Steadies the free top end of a vertical ball screw from the pillar beside it. Datum: screw axis, pillar's top at z 0; the pillar lies toward -x.
- Pillar: two legs, 14 mm wide, centred at y ±42, from x -77.5 to -26. M6 threads at x -67 and -36.5 in each.
- Bearing 12 x 21 x 5 mm on the screw, from z 5.5 to 10.5. It must be free to slide axially.
- A guide block, 44 mm wide, from x -65 to -39.5, rises to z 15 at worst. Its rail, 20 mm wide, reaches z 16.
- A 39 mm ball nut on the screw rises to z 3 at worst. Its carriage, 58 mm wide, from x -39.5 to 31, rises to z 1.
- Over the pillar's legs, a cover's roof lies 12.5 mm above the pillar's top at its lowest.
- Load: 1.3 kg screw, 0.05 mm out of true at 80 turns a second, about 16 N radially.
- 400 needed yearly.

With 16 N to carry, room decides the shape. The guide block rises past the pillar's top, so the bridge is a fork: two legs on the pillar, 70 mm apart, with the 44 mm block passing between them. They join in front of the block and taper to a round nose about the bearing.

The plate is 10.5 mm thick, flush with the bearing's top and 2 mm under the roof at its lowest. Between the legs its underside is raised 5 mm, so the ball nut keeps 2 mm even at its highest, and the carriage 4 mm. The 5.5 mm left is just enough to hold the 5 mm bearing.

The bore is 21.02 mm right through, with no shoulder, and lets the bearing slide as the screw warms. Holes of 6.6 mm for M6 leave play to centre the bridge on the screw before tightening. Counterbores 3.5 mm deep sink low screw heads.

It is milled from 6061-T6 plate; the form is open from above and below.

The model, in CadQuery:

```python
"""Bridge. Forks round the guide block and arches over the ball nut; the screw's top bearing floats in its bore."""

import cadquery as cq

ARM2 = 475
CLEAR = {3: 3.4, 4: 4.5, 5: 5.5, 6: 6.6, 8: 9}
SLIP = 0.02
TOP_BEARING = (12, 21, 5, 14.9)
SCREW_X = 405
PILLAR_X = (327.5, 379)
PILLAR_W = 98
PILLAR_LEG = 14
PILLAR_EDGE = 10.5
BRIDGE_H, BRIDGE_ARCH, BRIDGE_CBORE = 10.5, 5, (11.5, 3.5)
BRIDGE_PLAN = [(17, 12, 12), (-24, 49, 8), (-74.5, 49, 3), (-74.5, 35, 2), (-36, 35, 8)]  # from the screw's axis


def both_sides(half):
    """A half outline, completed about the x axis."""
    return [r[:3] for r in half] + [(r[0], -r[1], r[2]) for r in half[::-1] if r[1]]


def flat_plate(rows, t):
    """A sheet on z = 0 through rows of x, y and corner radius."""
    plate = cq.Workplane("XY").polyline([r[:2] for r in rows]).close().extrude(t)
    for x, y, r in rows:
        if r:
            plate = plate.edges(cq.selectors.NearestToPointSelector((x, y, t / 2))).fillet(r)
    return plate


LEG_Y = (PILLAR_W - PILLAR_LEG) / 2
PILLAR_SCREWS = [(x, s * LEG_Y) for x in (PILLAR_X[0] + PILLAR_EDGE, PILLAR_X[1] - PILLAR_EDGE) for s in (-1, 1)]
SPAN = ARM2 - SCREW_X
PILLAR_GAP = PILLAR_W / 2 - PILLAR_LEG
BRIDGE_ROWS, BRIDGE_BORE = both_sides(BRIDGE_PLAN), TOP_BEARING[1] + SLIP
BRIDGE_HOLES = [(x - SCREW_X, y) for x, y in PILLAR_SCREWS]

arch = cq.Workplane("XY").box(3 * SPAN, 2 * PILLAR_GAP, BRIDGE_ARCH, centered=(True, True, False))

result = (
    flat_plate(BRIDGE_ROWS, BRIDGE_H)
    .cut(arch)
    .faces(">Z")
    .workplane(origin=(0, 0, BRIDGE_H))
    .hole(BRIDGE_BORE)
    .pushPoints(BRIDGE_HOLES)
    .cboreHole(CLEAR[6], *BRIDGE_CBORE)
)
```
